This is a floor robot's right wheel arm. It carries motor, gears and wheel, and swings 24° down. Datum: wheel axis, y forward, z up; x outboard from the motor's face.

- Pivot pin: 4 mm, at (67, −16), fixed in the arm, between thrust faces at x −22.8 and 3.2.
- Motor: (50, 10), can 27.7 mm, boss 10 mm, two M2.5 threads 16 mm apart.
- Wheel bearing: 13 mm outside, x −11.3 to −6.3.
- Gear pins: 2.5 mm, at (35.3, 7.1) and (17.5, 9.6). Gears there and on the axle are 24.7, 29.6 and 32.5 mm across; the set is 10.2 mm deep.
- Wheel: a sleeve 44.5 mm across ends at x −2.3, the tyre at −0.8.
- Spring: 15 N, rearward at x 6.7, (57, 32).
- At full drop the arm trips a switch lever at x −6.7; the point that does so starts at (61, 32).
- Stops: one above the arm at x 1.2 to 2.9, (17.5, 27); at full drop the point that trips the switch also meets one, at x −3.8 to −1.8.
- Gear cover: lies at x 12.7 on three 2.2 mm screws, at (5.5, 23.6), (−14.7, −12.3) and (29.9, −10.4), and holds the outer ends of gear pins and axle.

Tyre load 17 N, drive 0.6 N m. Hair and damp. 50,000 yearly.

Gear centres must hold while the spring and the floor pull on the arm, so I mould it in nylon with 30% glass.

A 2.2 mm plate is the backbone. The motor bolts to one side, and a chamber 10.5 mm deep with walls of about 1.8 mm holds the gears on the other. The bearing boss reaches into the wheel, so the load enters near the tyre's middle. Its seat is 12.94 mm, a press fit.

The pivot tube is 25.4 mm long, which leaves 0.6 mm between the thrust faces and keeps the wheel upright. Two cores form it from its ends. It is then reamed through to 3.97 mm, because cored halves don't line up well enough to grip a 4 mm pin. A rim ties the tube to the motor's seat.

A round lip overlaps the wheel's sleeve by 3.2 mm, with about 0.8 mm between them, and keeps hair from the bearing without rubbing.

One peg takes the spring: 15 N × 4.5 mm gives about 7 MPa at its root. A second peg trips the switch.

The part in CadQuery (millimetres):

```python
"""Right gear case, drawn where it sits in the robot: x from the robot's middle, z from the floor.

The brief's datum, the wheel axis at the motor's face, is at (121.8, -5, 35) here.
"""

import math
import cadquery as cq

DRAFT, STEEP = 0.6, 1.2  # degrees on tall and on short moulded walls
THIN = 1.8
SIDES = (1, -1)  # right, left
FAR = 200  # beyond the robot
BOSS, PILOT = 4.6, 1.85  # for 2.2 mm thread-forming screws
GRIP, PIN_GRIP = 0.06, 0.03  # interference of a steel part pressed into a moulding, and of a dowel in a stiff one
AXLE, WHEEL_MOTOR, PIVOT, PEG, SPRING_PEG = (-5, 35), (45, 45), (62, 19), (56, 67), (52, 67)
STAGES = [(0.5, 12, 48), (0.6, 12, 48), (0.7, 12, 45)]  # module, pinion, wheel: 60 to 1
SHIFT = 0.3
CASE_X = 121.8
CASE_IN = 124
CASE_OUT = 134.5
CASE_SCREWS = [(0.5, 58.6), (-19.7, 22.7), (24.9, 24.6)]
WHEEL_BEARING_X, GEAR_PIN_X = 110.5, 122.3
PIVOT_TUBE_X = (99.3, 124.7)
PIVOT_BORE = 4 - PIN_GRIP
SPRING_X = 128.5
PEG_D = 4.4
LIFT_SWITCH_X = 110


def polar(r, angle, at=(0, 0)):
    return at[0] + r * math.cos(math.radians(angle)), at[1] + r * math.sin(math.radians(angle))


def bearing_to(a, b):
    return math.degrees(math.atan2(b[1] - a[1], b[0] - a[0]))


def elbow(a, to_a, b, to_b):
    """The point at those distances from a and b, left of the way from a to b."""
    d = math.dist(a, b)
    return polar(to_a, bearing_to(a, b) + math.degrees(math.acos((to_a**2 + d**2 - to_b**2) / (2 * to_a * d))), a)


CENTRES = [m * (pinion + wheel) / 2 for m, pinion, wheel in STAGES]
FIRST = polar(CENTRES[0], bearing_to(WHEEL_MOTOR, AXLE), WHEEL_MOTOR)
SECOND = elbow(AXLE, CENTRES[2], FIRST, CENTRES[1])
MOTOR_ANGLE = bearing_to(AXLE, WHEEL_MOTOR) + 90
WHEEL_MOTOR_SCREWS = [polar(s * 8, MOTOR_ANGLE, WHEEL_MOTOR) for s in SIDES]
HOOK_ROOM = 3.6  # from a spring's middle to the screw head that keeps its hook on


def side(x):
    """A workplane for sketches in (y, z), at height x."""
    return cq.Workplane("YZ", origin=(x, 0, 0))


def hull(x, *circles):
    """The outline at x stretched round circles (y, z, r), listed anticlockwise."""
    normals = [
        bearing_to(a, b) - math.degrees(math.acos((a[2] - b[2]) / math.dist(a[:2], b[:2])))
        for a, b in zip(circles, circles[1:] + circles[:1])
    ]
    sketch = side(x)
    for k, (y, z, r) in enumerate(circles):
        start, sweep = normals[k - 1], (normals[k] - normals[k - 1]) % 360
        first = polar(r, start, (y, z))
        sketch = sketch.lineTo(*first) if k else sketch.moveTo(*first)
        sketch = sketch.threePointArc(polar(r, start + sweep / 2, (y, z)), polar(r, start + sweep, (y, z)))
    return sketch.close()


def turned(profile, points):
    """The profile (r, x) revolved about an axis along x through each point."""
    solid = cq.Workplane("XZ").polyline(profile).close().revolve(360, (0, 0), (0, 1)).val()
    return side(0).pushPoints(points).eachpoint(lambda loc: solid.moved(loc), True)


def studs(points, d, root, tip, draft=DRAFT):
    """Round posts or bosses, d across at the tip."""
    foot = d / 2 + abs(tip - root) * math.tan(math.radians(draft))
    return turned([(0, root), (foot, root), (d / 2, tip), (0, tip)], points)


def bores(points, d, mouth, end, lead=0.3, draft=0):
    """Cored holes with a lead-in at the mouth."""
    way, taper = math.copysign(lead, end - mouth), abs(end - mouth) * math.tan(math.radians(draft))
    return turned([(0, mouth), (d / 2 + lead, mouth), (d / 2, mouth + way), (d / 2 - taper, end), (0, end)], points)


def seat(at, d, mouth, end, land=2.5):
    """A drafted bore that ends in a straight land, which grips a bearing or shaft."""
    way = math.copysign(1, end - mouth)
    r = d / 2 + (abs(end - mouth) - land) * math.tan(math.radians(STEEP))
    return turned(
        [(0, mouth), (r + 0.3, mouth), (r, mouth + 0.3 * way), (d / 2, end - land * way), (d / 2, end), (0, end)], [at]
    )


def pilots(points, mouth, end):
    """Cored holes in which screws form their thread."""
    return bores(points, PILOT, mouth, end, draft=DRAFT)


def discs(points, d, x0, x1):
    return side(x0).pushPoints(points).circle(d / 2).extrude(x1 - x0)


def case_outline(x, grow=0):
    """The room that the three gear stages take."""
    tips = [m * (wheel / 2 + 1 - SHIFT) + 0.6 + grow for m, _, wheel in STAGES]
    upper, lower = WHEEL_MOTOR_SCREWS
    return hull(
        x,
        (*AXLE, tips[2]),
        (*lower, 2.9 + grow),
        (*WHEEL_MOTOR, 5.2 + grow),
        (*upper, 2.9 + grow),
        (*SECOND, tips[1]),
    )


def link(less):
    return hull(CASE_X, (*PIVOT, 4 - less), (*WHEEL_MOTOR, 15.8 - less))


plate = CASE_IN - CASE_X
case = (
    case_outline(CASE_X, THIN + 0.2)
    .extrude(plate)
    .union(discs(CASE_SCREWS, BOSS + 0.6, CASE_X, CASE_IN))
    .union(discs([AXLE], 49, CASE_X, CASE_IN))
    .union(link(0).extrude(plate))
    .union(hull(CASE_X, (*PEG, 3.8), (*SPRING_PEG, 3.8), (*WHEEL_MOTOR, 14.5)).extrude(plate))
)

# Wall and screw bosses round the gears; the wall runs 0.5 into the plate
case = (
    case.union(case_outline(CASE_OUT, THIN).extrude(CASE_IN - 0.5 - CASE_OUT, taper=-1))
    .union(studs(CASE_SCREWS, BOSS + 0.2, CASE_IN, CASE_OUT, 1))
    .cut(case_outline(CASE_IN).extrude(CASE_OUT + 1 - CASE_IN, taper=-DRAFT))
    .cut(pilots(CASE_SCREWS, CASE_OUT, CASE_IN + 2))
)

# Pivot tube, tied to the motor's seat by a rim
rim = (
    link(0)
    .extrude(-7, taper=STEEP)
    .cut(link(1.6).extrude(-8, taper=-STEEP))
    .intersect(side(CASE_X).center((38 + FAR) / 2, 52 / 2).rect(FAR - 38, 52).extrude(-7, taper=STEEP))
)
case = (
    case.union(studs([PIVOT], 7, CASE_X, PIVOT_TUBE_X[0], 1))
    .union(studs([PIVOT], 7.4, CASE_IN, PIVOT_TUBE_X[1]))
    .union(rim)
)

# Pegs: one trips the lift switch and meets the stop, the other takes the spring
case = (
    case.union(studs([PEG], PEG_D - 0.2, CASE_X, LIFT_SWITCH_X + 2, 1))
    .union(studs([SPRING_PEG], PEG_D, CASE_IN, SPRING_X + HOOK_ROOM))
    .cut(pilots([SPRING_PEG], SPRING_X + HOOK_ROOM, CASE_X))
)

# Bearing boss, and the lip that runs inside the wheel
shoulder = WHEEL_BEARING_X + 5
lean = 5.5 * math.tan(math.radians(STEEP))
lip = [(46 / 2, CASE_X), (49 / 2, CASE_X), (49 / 2 - lean, CASE_X - 5.5), (46 / 2 + lean, CASE_X - 5.5)]
case = (
    case.union(studs([AXLE], 17, CASE_X, WHEEL_BEARING_X, STEEP))
    .union(turned(lip, [AXLE]))
    .cut(seat(AXLE, 13 - GRIP, WHEEL_BEARING_X, shoulder))
    .cut(studs([AXLE], 11.2, CASE_IN, shoulder, STEEP))
    .cut(bores([FIRST, SECOND], 2.5 - PIN_GRIP, CASE_IN, GEAR_PIN_X, 0.2))
    .cut(discs([FIRST, SECOND], 1.5, CASE_X, CASE_IN))
    .cut(bores([WHEEL_MOTOR], 10.1, CASE_X, CASE_IN))
    .cut(discs(WHEEL_MOTOR_SCREWS, 2.8, CASE_X, CASE_IN))
)

case = case.cut(bores([PIVOT], PIVOT_BORE, *PIVOT_TUBE_X[::-1]))  # reamed

result = case
```
